- Front half of a clamp that holds an electric screwdriver upright on its feed slide.
- The screwdriver's barrel is a plastic cylinder, 36 in diameter.
- The rear half is 56 wide and 19 high, with a half bore. Its face stops 0.5 behind the barrel's axis, and it has two M4 threads at ±22.5, at mid-height, pointing forwards.
- The clutch trips at up to 2 N m, and the feed pushes with up to 105 N along the barrel. The barrel must neither turn nor slip.
- A worn screwdriver is changed from the front, without touching the rear half.
- 300 a year.

Changing the tool from the front means that this half comes off with two screws while the rear half stays aligned. It follows the barrel with a wall of about 5 and has an ear at each side, out to the full width of 56. Its faces stop 0.5 before the axis, so a gap of 1 lets the screws squeeze the barrel.

Two M4 screws at about 1 N m pull some 1,250 N each. Friction then holds 2 x 2,500 x 0.15 = 750 N along the barrel, and at a radius of 18 about 13 N m, against 105 N and 2 N m. Over 36 x 19 the pressure is 3.7 MPa, gentle enough for a plastic case.

The ears are 15.5 deep, with the heads sunk 3. It is milled from 6061-T6 and anodised.

CAD program (build123d, mm):

```python
"""Driver cap."""

from build123d import *

X, Y, Z = Vector(1, 0, 0), Vector(0, 1, 0), Vector(0, 0, 1)
CUT = Mode.SUBTRACT


def pm(half, middle=0):
    return (middle - half, middle + half)


def grid(xs, ys, zs):
    """Every point with one of these x, y and z."""
    xs, ys, zs = (v if hasattr(v, "__iter__") else (v,) for v in (xs, ys, zs))
    return [Vector(x, y, z) for x in xs for y in ys for z in zs]


CLEAR = {3: 3.4, 4: 4.5, 5: 5.5, 6: 6.6, 8: 9}
SINK = {3: (6.5, 3.5), 4: (8, 4.5), 5: (9.5, 5.5)}
DRIVER_D = 36
HOLDER_H = 19
HOLDER_X = 28
HOLDER_SCREW_X = pm(22.5)


def aim(at, way, x=None):
    return Location(Plane(origin=at, x_dir=x, z_dir=way))


def boss(d, points, way, length, mode=Mode.ADD):
    with Locations(*[aim(p, way) for p in points]):
        Cylinder(d / 2, length, align=(Align.CENTER, Align.CENTER, Align.MIN), mode=mode)


def drill(d, points, way, depth):
    boss(d, points, way, depth, CUT)


def counterbore(m, points, way, depth, sink=None):
    drill(CLEAR[m], points, way, depth)
    drill(SINK[m][0], points, way, sink or SINK[m][1])


def outline(points, plane=Plane.XY):
    """A sketch through these corners; a third number rounds a corner."""
    with BuildSketch(plane) as sketch:
        Polygon(*[p[:2] for p in points], align=None)
        for x, y, r in (p for p in points if len(p) > 2 and p[2]):
            fillet(sketch.vertices().sort_by_distance((x, y, 0))[0], r)
    return sketch.sketch


def prism(points, axis, span, mode=Mode.ADD):
    """An outline extruded along x (corners in y, z), y (x, z) or z (x, y)."""
    plane, way = {"x": (Plane.YZ, X), "y": (Plane.XZ, Y), "z": (Plane.XY, Z)}[axis]
    start = Plane(origin=way * min(span), x_dir=plane.x_dir, z_dir=plane.z_dir)
    extrude(outline(points, start), abs(span[1] - span[0]), dir=way, mode=mode)


def mirrored(half):
    return half + [(-p[0], *p[1:]) for p in reversed(half)]


with BuildPart() as cap:
    prism(mirrored([(10, -23), (16.5, -16, 3.5), (HOLDER_X, -16, 1), (HOLDER_X, -0.5)]), "z", pm(HOLDER_H / 2))
    drill(DRIVER_D, grid(0, 0, -HOLDER_H / 2), Z, HOLDER_H)
    counterbore(4, grid(HOLDER_SCREW_X, -16, 0), Y, 16, 3)

result = cap.part
```
